Lower part of a toy robot's drum. A parent pushes it onto the robot's belly without tools. Datum: the middle of its underside; y toward the robot, z up.

- The drum is 56 mm across. A cap with a 52.2 mm bore at its mouth is cemented over the wall; it starts at z 29 and seats at z 31.3.
- The belly is curved and nearly upright, about 29 mm behind the datum at its middle. It has two slots, from x 12.35 to 15.25 on each side, 11.3 mm high and centred at z 21.5. The inner face of its wall there lies at y 33.1.
- Loads: 133 N pressed on the middle of the drum, 67 N pulling it off the belly; each beat adds less than 1 N.
- 100,000 a year.

Pressing the drum tips it down about the belly, and this moment sets the design. A heel, 12 mm wide, on the lower rim bears on the belly 19 mm below the middle of the slots. The tabs then share 133 x 30 / 19 = 210 N, 105 N each.

Each tab is 2 x 11 mm with a 0.85 mm barb on its outer side that catches behind the wall. To enter, it bends inward by 0.8 mm: 1.5 x 2 x 0.8 / 11.3² = 1.9% strain over its free length, and more at its lower edge, where a rib shortens it. Repeated snapping is to be tested. A step on top of each tab also bears on the belly, and a rib below ties it to the rim. I expect about 37 MPa of the 42 that ABS bears briefly, so this is tested first.

The rest is a moulded cup with a 1.8 mm floor. Its wall thins from 1.9 to 1.4 mm and is 51.9 mm across at the top, for the cap. The outer ends of the ribs lean out by 3° from the rim up to the tabs, so the mould can open upright there. The belly recedes upward beside the steps on the tabs: ends that followed it all the way would overhang by about 0.1 mm at the top and catch in the mould. So they follow it only at their foot, where they bear, and lean back by 0.6° from there.

The model, in CadQuery:

```python
"""Drum body."""

import math
import cadquery as cq

LEAST_DRAFT, DRAFT, SKIN_DRAFT, SHUT_DRAFT = 0.6, 0.7, 1.5, 3
TORSO = [(55, -33.5, 33.5, -27, 27, 2.5), (86, -36, 36, -29.3, 29, 2.6), (94, -35.8, 35.8, -29, 29, 2.6),
         (102, -34, 34, -28, 29, 2.7), (111, -33, 33, -27.5, 29, 2.8), (120, -34.5, 34.5, -28, 29, 2.8),
         (128, -36, 36, -27.5, 28, 2.7), (135, -36.3, 36.3, -25.5, 26, 2.6), (149.5, -35.8, 35.8, -22.5, 23, 2.5)]
TORSO_DOMES = (21, 9.5)
DRUM_Y, DRUM_Z, DRUM_R, DRUM_H, DRUM_RIM = -57.5, 77, 28, 34, 5
DRUM_TAB_X, DRUM_TAB_T, DRUM_TAB_Z, DRUM_TAB_H = 14.2, 2, 98.5, 11
DRUM_CATCH_Y, DRUM_BARB, DRUM_HEEL_W, DRUM_STEP_H, DRUM_SEAM = -24.4, 0.8, 12, 1.8, 0.8


def section(x, y0, y1, z0, power, slope):
    """The lower half of the outline across X at x. power: 2 an ellipse, 3 full. It leans in by slope, the draft."""
    y, half = (y0 + y1) / 2, (y1 - y0) / 2
    lean = min(slope * abs(z0), 0.6 * half)
    turns = [k * math.pi / 400 for k in range(401)]
    rise = [abs(math.sin(t)) ** (2 / power) if 0 < k < 400 else 0 for k, t in enumerate(turns)]
    fine = [(y + (half - lean * r) * math.copysign(abs(math.cos(t)) ** (2 / power), math.cos(t)), z0 * r) for t, r in zip(turns, rise)]
    run = [0]
    for a, b in zip(fine, fine[1:]):
        run.append(run[-1] + math.dist(a, b))
    inner = []
    for k in range(1, 12):
        s = run[-1] * k / 12
        i = sum(r <= s for r in run) - 1
        inner.append([a + (b - a) * (s - run[i]) / (run[i + 1] - run[i]) for a, b in zip(fine[i], fine[i + 1])])
    ways = [cq.Vector(0, -lean, way * z0).normalized() * (run[-1] / 12) for way in (1, -1)]
    curve = cq.Edge.makeSpline([cq.Vector(x, *p) for p in (fine[0], *inner, fine[-1])], ways, parameters=list(range(13)), scale=False)
    return cq.Wire.assembleEdges([curve, cq.Edge.makeLine(cq.Vector(x, y0, 0), cq.Vector(x, y1, 0))])


def rounded(row, depth):
    """Rows that close an end over depth with a dome."""
    x, y0, y1, z0, z1, n = row
    y = (y0 + y1) / 2
    return [(x + depth * (1 - math.sqrt(1 - f * f)), y + (y0 - y) * f, y + (y1 - y) * f, z0 * f, z1 * f, n)
            for f in (0.12, 0.2, 0.3, 0.4, 0.5, 0.6, 0.7, 0.8, 0.87, 0.93, 0.97, 0.99, 1)]


def even(rows):
    """Rows at even steps, on curves that pass through the given ones and never overshoot them."""
    steps = [math.hypot(b[0] - a[0], max(abs(v - u) for u, v in zip(a[1:5], b[1:5]))) for a, b in zip(rows, rows[1:])]
    rates = [[(v - u) / h for u, v in zip(a, b)] for a, b, h in zip(rows, rows[1:], steps)]
    slopes = [rates[0], *([2 * p * q / (p + q) if p * q > 0 else 0 for p, q in zip(a, b)] for a, b in zip(rates, rates[1:])), rates[-1]]
    out, count = [], min(max(round(sum(steps) / 2.5), 20), 36)
    for i in range(count):
        s, k = i * sum(steps) / (count - 1), 0
        while k < len(steps) - 1 and s > steps[k]:
            s, k = s - steps[k], k + 1
        t, h = s / steps[k], steps[k]
        out.append([(1 + 2 * t) * (1 - t) ** 2 * a + t * (1 - t) ** 2 * h * p + t * t * (3 - 2 * t) * b + t * t * (t - 1) * h * q
                    for a, b, p, q in zip(rows[k], rows[k + 1], slopes[k], slopes[k + 1])])
    return out


def body(rows, domes, place):
    """The half of a form below its seam."""
    rows = even(rounded(rows[0], domes[0]) + rows[1:-1] + rounded(rows[-1], -domes[1])[::-1])
    near = [(rows[max(k - 1, 0)], rows[min(k + 1, len(rows) - 1)]) for k in range(len(rows))]
    steep = [min(math.hypot(1, max(abs(b[1] - a[1]), abs(b[2] - a[2])) / (b[0] - a[0])), 4) for a, b in near]
    slope = math.tan(math.radians(SKIN_DRAFT))
    return cq.Solid.makeLoft([section(x, y0, y1, z0, n, slope * s).moved(place) for (x, y0, y1, z0, _, n), s in zip(rows, steep)])


def slab(at, w, h, length, draft=DRAFT):
    """A rib: w by h at its top, widening downward."""
    grow = length * math.tan(math.radians(draft))
    x, y, z = at
    return cq.Workplane("XY", origin=(x, y, z - length)).rect(w + 2 * grow, h + 2 * grow).extrude(length, taper=draft)


wall_r, top, catch = DRUM_R - 1.9, DRUM_H - 2.7, DRUM_CATCH_Y + 0.05 - DRUM_Y
tab_z = DRUM_TAB_Z - DRUM_Z - DRUM_TAB_H / 2
belly = body(TORSO, TORSO_DOMES, cq.Plane((0, -DRUM_Y - 0.05, -DRUM_Z), (0, 0, 1), (0, 1, 0)).location)

drum = (
    cq.Workplane("XZ")
    .polyline([(0, DRUM_RIM - 1.8), (wall_r + 0.1, DRUM_RIM - 1.8), (wall_r + 0.2, 0), (DRUM_R - 0.5, 0), (DRUM_R, DRUM_SEAM), (DRUM_R - 0.1, DRUM_RIM),
               (wall_r + 0.1, DRUM_RIM), (wall_r - 0.15, top), (wall_r - 1.55, top), (wall_r - 1.8, DRUM_RIM), (0, DRUM_RIM)])
    .close()
    .revolve()
    .edges()
    .filter(lambda e: e.geomType() == "CIRCLE" and abs(e.radius() - (DRUM_R - 0.1)) < 0.001)
    .fillet(0.8)
)

# Two barbed tabs that snap into the belly, on ribs; a step on each and the heel on the lower rim bear on the belly
inner, outer = DRUM_TAB_X - DRUM_TAB_T / 2, DRUM_TAB_X + DRUM_TAB_T / 2
barb = outer + DRUM_BARB + 0.05
tab = (
    cq.Workplane("XY", origin=(0, 0, tab_z))
    .polyline([(inner, 21.6), (outer, 20.4), (outer, catch), (barb, catch), (barb, catch + 0.5), (outer - 0.5, catch + 3), (inner, catch + 3)])
    .close()
    .extrude(DRUM_TAB_H, taper=LEAST_DRAFT)
)

# The belly recedes upward: the step's end follows it at the foot only, and leans back from there for the mould
foot = slab((DRUM_TAB_X, 26.5, tab_z + DRUM_TAB_H), DRUM_TAB_T, 12, 1).cut(cq.Workplane(obj=belly)).faces(">Z").val()
lean = cq.Vector(0, -math.tan(math.radians(LEAST_DRAFT)), 1)
step = slab((DRUM_TAB_X, 26.5, tab_z + DRUM_TAB_H + DRUM_STEP_H), DRUM_TAB_T - 0.4, 10.6, DRUM_STEP_H + 0.5).intersect(
    cq.Workplane(obj=cq.Solid.extrudeLinear(foot.moved(cq.Location(lean * -1)), lean * (DRUM_STEP_H + 2)))
)

# The cone that the ribs under the tabs follow up from the lower rim, clear of the rim's inside
flare_r = DRUM_R - 0.025
drum_flare = (
    cq.Workplane("XZ")
    .polyline([(0, 4), (wall_r + 0.5, 4), (wall_r + 0.5, 0), (flare_r, 0),
               (flare_r + DRUM_H * math.tan(math.radians(SHUT_DRAFT)), DRUM_H), (0, DRUM_H)])
    .close()
    .revolve()
)
rib = slab((DRUM_TAB_X, 25.3, tab_z + 0.5), DRUM_TAB_T, 8.4, tab_z + 0.5 - DRUM_SEAM, LEAST_DRAFT).intersect(drum_flare)

for part in (tab, step, rib):
    drum = drum.union(part).union(part.mirror("YZ"))

heel = slab((0, DRUM_R + 1.2, DRUM_RIM - 0.9), DRUM_HEEL_W, 4.6, DRUM_RIM - 0.9 - DRUM_SEAM).cut(cq.Workplane(obj=belly))

result = drum.union(heel)
```
